Please design the intermediate shaft of a robot's forearm-roll drive, with its small gear. Measure z along the shaft from its rear end.

A 6202 ball bearing (15 × 35 × 11) sits at z 0 to 11. The driven wheel, with a 15.98 mm bore and a 5 × 5 × 14 key, has its hub at z 11 to 28. The shaft drives a 104-tooth wheel of module 1.5, profile shift −0.3, at z 34 to 58, on 88.5 mm centres. An aligning needle bearing without inner ring, 18 × 32 × 16, follows at z 59 to 75, and a thrust washer lies at z = 75. The shaft needs 0.4 mm of end play.

Torque is 23 N m rated and 54 at peak, at 310 rpm, in oil. Nothing downstream hides play: this mesh may have 0.04 mm, half of it from your gear. 1,500 a year.

The 88.5 mm centres and module 1.5 leave 14 teeth for this gear. Their root circle is 18.15 mm, too small to bore for a 16 mm shaft and a key, so gear and shaft are one piece.

It is turned and hobbed from 16MnCr5, case hardened, then ground on the fits and flanks. Hardening serves the teeth, which carry 54/0.0105 = 5.1 kN at peak, and the 18 mm journal, on which the needles run directly. Grinding removes the distortion that would use up the small allowance of play. Each tooth is 0.02 mm thinner than nominal.

A profile shift of +0.3 matches the wheel's −0.3 and prevents undercut, which would need 0.18 at least. The teeth are 25 mm wide, 1 mm more than the wheel's.

The 18 mm diameters on both sides lie just under the root, so hob and grinding wheel run out freely. The shaft ends at z = 74.6, which leaves the end play.

CAD program (build123d, mm):

```python
"""Stage pinion."""

import math
from collections import namedtuple
from build123d import *

RIGHT = (1, 0, 0)
LEFT = (-1, 0, 0)
FRONT = (0, 1, 0)
UP = (0, 0, 1)
DOWN = (0, 0, -1)
STOCK = 3  # on cast faces that are machined
LEAD_IN = 0.5
PRESS, LARGE_PRESS = 0.02, 0.035  # off the bores for pins and hubs, under and from 20 across
PLAY = 0.04
PITCH = {3: 0.5, 4: 0.7, 5: 0.8, 6: 1, 8: 1.25, 10: 1.5, 12: 1.75, 16: 2}
CLEAR = {3: 3.4, 4: 4.5, 5: 5.5, 6: 6.6, 8: 9, 10: 11, 12: 13.5, 16: 17.5}
KEY_W = 5
KEY_L = 14
KEY_SEAT = 3
KEY_WAY = 2.3
PUSH_FIT, END_GAP = 0.02, 0.5  # a hub that a centre screw clamps: over its bore, and over the end of its shaft
BEARINGS = {"6001": (12, 28, 8), "6002": (15, 32, 9), "6202": (15, 35, 11), "6006": (30, 55, 13), "61813": (65, 85, 10), "61816": (80, 100, 10), "32916": (80, 110, 20)}
RING_FITS = {"6001": (0.01, 0.02), "6002": (0.01, -0.01), "6202": (0.01, -0.01), "6006": (0.01, -0.02), "61813": (-0.02, 0.01), "61816": (0.01, -0.02), "32916": (-0.01, 0.03)}
DOWEL = (8, 16)
SMALL_DOWEL = (4, 10)
DOWEL_PLAY = 0.1
SHIM_T = 0.5  # as drawn; shims are picked from 0.3 to 0.8 thick
Motor = namedtuple("Motor", "side length flange pilot circle screw shaft shaft_l collar key torque")  # the pinion is pressed home on the collar
MOTOR_1 = Motor(150, 244, 14, 110, 165, 10, 32, 79, 26, 10, 14)
PLUG_IN = (12, 18)  # the bore in motor 4's shaft for its pinion's shank
Gear = namedtuple("Gear", "module teeth width thinner shift", defaults=(0.05, 0))  # thinner: this gear's share of the backlash
PINION_1, WHEEL_1 = Gear(2.5, 28, 28, 0.125), Gear(2.5, 100, 24, 0.125)
PINION_4, STAGE_WHEEL = Gear(1, 16, 14, 0.02, 0.3), Gear(1, 128, 12, 0.02, -0.3)
STAGE_PINION, WHEEL_4 = Gear(1.5, 14, 25, 0.02, 0.3), Gear(1.5, 104, 24, 0.02, -0.3)
WRIST_PINION, WHEEL_5, WHEEL_6 = Gear(1.5, 35, 14), Gear(1.5, 63, 12), Gear(1.5, 56, 12)
WRIST_GEAR = Gear(1.5, 49, 12)
ELBOW_FRONT = 215
MOTOR_4_WALL = (150, 167)  # motor 4 stands in a pocket, close behind its mesh
TAPER_YS = (218, 274)  # rear faces of the tube's two bearings
WHEEL_6_Y, WHEEL_5_Y, STAGE_Y, WHEEL_4_Y = 132, 150, 172, 190
STAGE_NEEDLE = (18, 32, 16)
STAGE_FLOAT = 0.4


def polar(r, angle, centre=(0, 0)):
    return centre[0] + r * math.cos(math.radians(angle)), centre[1] + r * math.sin(math.radians(angle))


def ring(d, count, first=0, centre=(0, 0)):
    return [polar(d / 2, first + 360 * k / count, centre) for k in range(count)]


def four(w, h, centre=(0, 0)):
    return [(centre[0] + i * w / 2, centre[1] + j * h / 2) for i, j in ((-1, -1), (1, -1), (1, 1), (-1, 1))]


def oblong(w, h, r, centre=(0, 0)):
    return [(*spot, r) for spot in four(w - 2 * r, h - 2 * r, centre)]


def on(axis, level, spots):
    """Points on the plane square to that axis, from their two other coordinates."""
    return [{"x": (level, u, v), "y": (u, level, v), "z": (u, v, level)}[axis] for u, v in spots]


def toward(way, point=(0, 0, 0), x=None):
    """A frame at the point, with its z along the way."""
    return Plane(point, x_dir=x or (FRONT if way in (RIGHT, LEFT) else RIGHT if abs(way[0]) < 1e-9 else UP), z_dir=way).location


def tight(d):
    """The bore that grips a pin or shaft of that size."""
    return round(d - (PRESS if d < 20 else LARGE_PRESS), 3)


def journal(size):
    return round(BEARINGS[size][0] + RING_FITS[size][0], 3)


def housing(size):
    return round(BEARINGS[size][1] - RING_FITS[size][1], 3)


GEAR_HUB, GEAR_RECESS = 5, (23, 2.5)  # the wrist gears' hubs, and their recesses for the end washers
WHEEL_1_SPOTS = ring(96, 6)
WHEEL_4_SPOTS = ring(68, 10)
WHEEL_4_DOWEL = (0, WHEEL_4_SPOTS[0][0])


def belt(circles, inset=0.0, axis="z", level=0.0):
    """The outline of arcs and tangents that runs anticlockwise round the circles, drawn in by inset."""
    normals = [math.atan2(b[1] - a[1], b[0] - a[0]) - math.acos((a[2] - b[2]) / math.dist(a[:2], b[:2])) for a, b in zip(circles, circles[1:] + circles[:1])]
    arcs = []
    for (x, y, r), start, end in zip(circles, normals[-1:] + normals[:-1], normals):
        sweep_ = (end - start) % math.tau if r > 0 else -((start - end) % math.tau)
        radius = max(r - inset, min(r, 3)) if r > 0 else r - inset
        centre = polar((r - inset - radius) / math.cos(sweep_ / 2), math.degrees(start + sweep_ / 2), (x, y))
        arcs.append(on(axis, level, [polar(radius, math.degrees(start + sweep_ * t), centre) for t in (0, 0.5, 1)]))
    return Wire([e for a, b in zip(arcs, arcs[1:] + arcs[:1]) for e in (Edge.make_three_point_arc(*a), Edge.make_line(a[2], b[0]))])


def stack(axis, circles, levels):
    """A drafted body through one outline at several (level, inset); a third number rounds the crease at that level."""
    solid = Solid.make_loft([belt(circles, level[1], axis, level[0]) for level in levels], ruled=True)
    k = "xyz".index(axis)
    for level, _, radius in (row for row in levels if len(row) == 3):
        solid = solid.fillet(radius, [e for e in solid.edges() if all(abs(tuple(e @ t)[k] - level) < 1e-4 for t in (0, 0.5, 1))])
    return solid


def spun(profile, frame=Location()):
    """A body of revolution about the frame's z, from (r, z) corners; a third number rounds that corner."""
    face = Face(Wire.make_polygon([(p[0], 0, p[1]) for p in profile]))
    for r, z, radius in (p for p in profile if len(p) == 3):
        face = face.fillet_2d(radius, [face.vertices().sort_by_distance((r, 0, z))[0]])
    return Solid.revolve(face, 360, Axis.Z).moved(frame)


def slab(axis, low, high):
    return Solid.extrude(Face(Wire.make_polygon(on(axis, low, four(4000, 4000)))), on(axis, high - low, [(0, 0)])[0])


Flat = namedtuple("Flat", "name way points")
Seat = namedtuple("Seat", "name way points d depth fit over", defaults=(0, False, STOCK + 1))
Holes = namedtuple("Holes", "name way points d depth kind", defaults=("drill",))
Pad = namedtuple("Pad", "name way points side d")
Slot = namedtuple("Slot", "name way points d depth over", defaults=(STOCK,))


def pilot_depth(cut):
    """How deep the drill goes before a tap or reamer."""
    return cut.depth + {"drill": 0, "ream": 1, "tap": 3 * PITCH.get(cut.d, 0)}[cut.kind]


def pilot_drill(cut):
    return round(round((cut.d - {"drill": 0, "ream": 0.2, "tap": PITCH.get(cut.d, 0)}[cut.kind]) * 20) / 20, 2)


def machine(cuts):
    """Takes the machined features off the part that is being built."""
    tools = []
    for cut in cuts:
        spots = [toward(cut.way, p) for p in cut.points]
        if isinstance(cut, Flat):
            tool = slab("z", 0, 100)
        elif isinstance(cut, Pad):
            tool = stack("z", oblong(cut.side, cut.side, cut.d / 2), [(0, 0), (STOCK, 0)])
        elif isinstance(cut, Slot):
            a, b = map(Vector, cut.points)
            outline = belt([(0, 0, cut.d / 2), ((b - a).length, 0, cut.d / 2)], level=cut.over)
            tool, spots = Solid.extrude(Face(outline), (0, 0, -cut.depth - cut.over)), [toward(cut.way, a, tuple(b - a))]
        elif isinstance(cut, Seat):
            r = cut.d / 2
            wall = [(r, -LEAD_IN), (r + LEAD_IN + 0.1, 0.1), (r, 0.1)] if cut.fit else []
            tool = spun([(0, -cut.depth), (r, -cut.depth), *wall, (r, cut.over), (0, cut.over)])
        else:
            r, deep = pilot_drill(cut) / 2, pilot_depth(cut)
            wall = [] if cut.kind == "drill" else [(r, -cut.depth), (cut.d / 2, -cut.depth)]
            tool = spun([(0, -deep - r / math.tan(math.radians(59))), (r, -deep), *wall, (cut.d / 2, 1.5), (0, 1.5)])
        tools += [tool.moved(spot) for spot in spots]
    if tools:
        add(tools, mode=Mode.SUBTRACT)


def dowel_hole(way, spots, dowel=DOWEL, pressed=True):
    """A dowel is pressed half into one piece, and slides into the other."""
    d, long = dowel
    return Holes("dowel hole", way, spots, tight(d) if pressed else d + DOWEL_PLAY, long / 2 + (0 if pressed else 1), "ream")


Turned = namedtuple("Turned", "outside inside", defaults=((),))


def length(piece):
    return sum(step[1] for step in piece.outside)


def contour(steps, side):
    """(r, z) along a row of steps, with a lead-in on each edge that stands out. side: 1 outside, -1 in a bore."""
    line, z = [], 0
    for k, (d, long) in enumerate(steps):
        for end, other in ((0, k - 1), (1, k + 1)):
            rise = side * (d - steps[other][0]) / 2 if 0 <= other < len(steps) else 1
            corner = [(d / 2, z + end * long)]
            if d and rise > LEAD_IN + 0.2:
                corner = [(d / 2 - side * LEAD_IN, z + end * long), (d / 2, z + (long - LEAD_IN if end else LEAD_IN))]
            line += corner[::-1] if end else corner
        z += long
    return line


def turned(piece):
    return spun(contour(piece.outside, 1) + contour(piece.inside or [(0, length(piece))], -1)[::-1])


def flank(gear, teeth, over, deep=1.25):
    """(radius, half the tooth's angle) from root to tip of a 20 degree involute."""
    m, pressure = gear.module, math.radians(20)
    pitch = m * teeth / 2
    base, root, tip = pitch * math.cos(pressure), pitch + m * (gear.shift - deep), pitch + m * (gear.shift + 1 + over)
    half = m * (math.pi / 2 + 2 * gear.shift * math.tan(pressure) - gear.thinner / m) / (2 * pitch) + math.tan(pressure) - pressure
    first, last = (math.sqrt(max((r / base) ** 2 - 1, 0.004)) for r in (root, tip))
    rolls = [first + (last - first) * t for t in (0, 0.35, 0.6, 0.8, 1)]
    line = [(base * math.hypot(1, t), math.degrees(half - t + math.atan(t))) for t in rolls]
    return line if line[0][0] < root + 0.01 else [(root, line[0][1]), *line]


def flank_edges(line, angle, side):
    spots = [polar(r, angle + side * half) for r, half in line]
    return [Edge.make_spline([Vector(p) for p in spots[-5:]])] + ([Edge.make_line(*spots[:2])] if len(spots) > 5 else [])


def tooth_gaps(gear, z):
    """All that the hob takes off a blank, from z up. A tooth stands on +x."""
    line, step, edges = flank(gear, gear.teeth, 0.1), 360 / gear.teeth, []
    (root, foot), (tip, land) = line[0], line[-1]
    for a in (k * step for k in range(gear.teeth)):
        edges += [*flank_edges(line, a, -1), Edge.make_line(polar(tip, a - land), polar(tip, a + land)), *flank_edges(line, a, 1),
                  Edge.make_line(polar(root, a + foot), polar(root, a + step - foot))]
    return Solid.extrude(Face(Wire.make_circle(tip + 2), [Wire(edges)]), (0, 0, gear.width)).moved(Pos(0, 0, z))


def tip_d(gear):
    return gear.module * (gear.teeth + 2 + 2 * gear.shift)


def keyway(bore, width=KEY_W):
    """Width of a hub's keyway, and its floor from the axis (DIN 6885)."""
    return width, round(bore) / 2 + (KEY_WAY if width == KEY_W else 3.3)


def cut_keyway(bore, width=KEY_W):
    Box(keyway(bore, width)[1], width, 400, align=(Align.MIN, Align.CENTER, Align.CENTER), mode=Mode.SUBTRACT)


def key_seat(d, z, long=KEY_L):
    """DIN 6885, P9."""
    return Slot("key seat", RIGHT, [(d / 2, 0, z + side * (long + 0.1 - KEY_W) / 2) for side in (-1, 1)], tight(KEY_W), KEY_SEAT)


STAGE_FOOT, STAGE_HEAD = MOTOR_4_WALL[1] - BEARINGS["6202"][2], ELBOW_FRONT + STAGE_NEEDLE[2]
SHAFT_D, OUTER_D = 15, 30
JOURNAL_Y = WHEEL_4_Y + WHEEL_4.width
HUB_L = 16
NEEDLE, NEEDLE_SEAL = (18, 24, 12), (18, 24, 3)  # HK 1812, and the seal behind it that keeps the oil out of the shaft
NEEDLE_SEAT = (NEEDLE[1] - PRESS, 1 + NEEDLE[2] + NEEDLE_SEAL[2])
THRUST_WASHER, END_PLAY = (18.2, 28, 2), 0.1  # picked to thickness: the front one sets the small bevel, the rear one the inner shaft's end play
OUTER_Y = WHEEL_5_Y
INNER_Y = WHEEL_6_Y
OUTER_NECK = (OUTER_D - 0.2, NEEDLE_SEAT[1])
SPACER_Y = OUTER_Y + OUTER_NECK[1] + HUB_L + 2
INNER_HUB = OUTER_Y - END_PLAY - THRUST_WASHER[2] - INNER_Y
GEAR_SEAT = GEAR_HUB + WRIST_GEAR.width - GEAR_RECESS[1] - END_GAP
Spur = namedtuple("Spur", "gear blank teeth_z key cuts", defaults=(0, 0, ()))


def hubbed(gear, bore, hub_d, total, key=KEY_W):
    return Spur(gear, Turned([(tip_d(gear), gear.width), (hub_d, total - gear.width)], [(tight(bore), total)]), 0, key)


STAGE_D, STAGE_HUB = 16, STAGE_Y + STAGE_WHEEL.width - MOTOR_4_WALL[1]
STAGE_KEY = (STAGE_D, BEARINGS["6202"][2] + STAGE_HUB / 2)
WHEEL_1_BORE, WHEEL_4_BORE = BEARINGS["61816"][0] + PLAY, BEARINGS["32916"][0] + 0.005
WHEEL_4_RIM = TAPER_YS[0] - JOURNAL_Y - SHIM_T
SPURS = {
    "axis_1_pinion": hubbed(PINION_1, MOTOR_1.shaft, 52, 56, MOTOR_1.key),
    "axis_1_wheel": Spur(WHEEL_1, Turned([(tip_d(WHEEL_1), WHEEL_1.width)], [(WHEEL_1_BORE, 10), (210, WHEEL_1.width - 10)]), cuts=[Holes("screw holes", DOWN, on("z", 0, WHEEL_1_SPOTS), CLEAR[6], 11)]),
    "axis_4_pinion": Spur(PINION_4, Turned([(PLUG_IN[0] + PRESS, PLUG_IN[1]), (tip_d(PINION_4), PINION_4.width)]), PLUG_IN[1]),
    "stage_wheel": hubbed(STAGE_WHEEL, STAGE_D, 27, STAGE_HUB),
    "stage_pinion": Spur(STAGE_PINION, Turned([(journal("6202"), BEARINGS["6202"][2]), (STAGE_D, STAGE_HUB), (STAGE_NEEDLE[0], WHEEL_4_Y - 1 - STAGE_Y - STAGE_WHEEL.width),
                                               (tip_d(STAGE_PINION), STAGE_PINION.width), (STAGE_NEEDLE[0], STAGE_HEAD - STAGE_FLOAT - JOURNAL_Y)]), WHEEL_4_Y - 1 - STAGE_FOOT, cuts=[key_seat(*STAGE_KEY)]),
    "axis_4_wheel": Spur(WHEEL_4, Turned([(tip_d(WHEEL_4), WHEEL_4.width), (90, WHEEL_4_RIM)], [(49, WHEEL_4.width), (WHEEL_4_BORE, WHEEL_4_RIM)]),
                         cuts=[Holes("screw holes", DOWN, on("z", 0, WHEEL_4_SPOTS), CLEAR[6], WHEEL_4.width + 1), Seat("counterbores", DOWN, on("z", 0, WHEEL_4_SPOTS), 11, 6, over=1),
                               dowel_hole(UP, on("z", WHEEL_4.width, [WHEEL_4_DOWEL]), SMALL_DOWEL, False)]),
    "wrist_motor_pinion": hubbed(WRIST_PINION, SHAFT_D, 28, 32),
    "outer_shaft_wheel": hubbed(WHEEL_5, OUTER_D, 44, SPACER_Y - OUTER_Y),
    "inner_shaft_wheel": hubbed(WHEEL_6, SHAFT_D, 32, INNER_HUB),
    "wrist_gear": Spur(WRIST_GEAR, Turned([(tip_d(WRIST_GEAR), WRIST_GEAR.width), (25, GEAR_HUB)], [GEAR_RECESS, (SHAFT_D + PUSH_FIT, GEAR_SEAT + END_GAP)]), key=KEY_W),
    "idler_gear": Spur(WRIST_GEAR, Turned([(tip_d(WRIST_GEAR), WRIST_GEAR.width)], [(housing("6001"), 8), (24, WRIST_GEAR.width - 8)])),
}
name = "stage_pinion"

gear, blank, teeth_z, key, cuts = SPURS[name]
with BuildPart() as wheel:
    add(turned(blank))
    machine(cuts)
    if key:
        cut_keyway(blank.inside[-1][0], key)
    add(tooth_gaps(gear, teeth_z), mode=Mode.SUBTRACT)

result = wheel.part
```
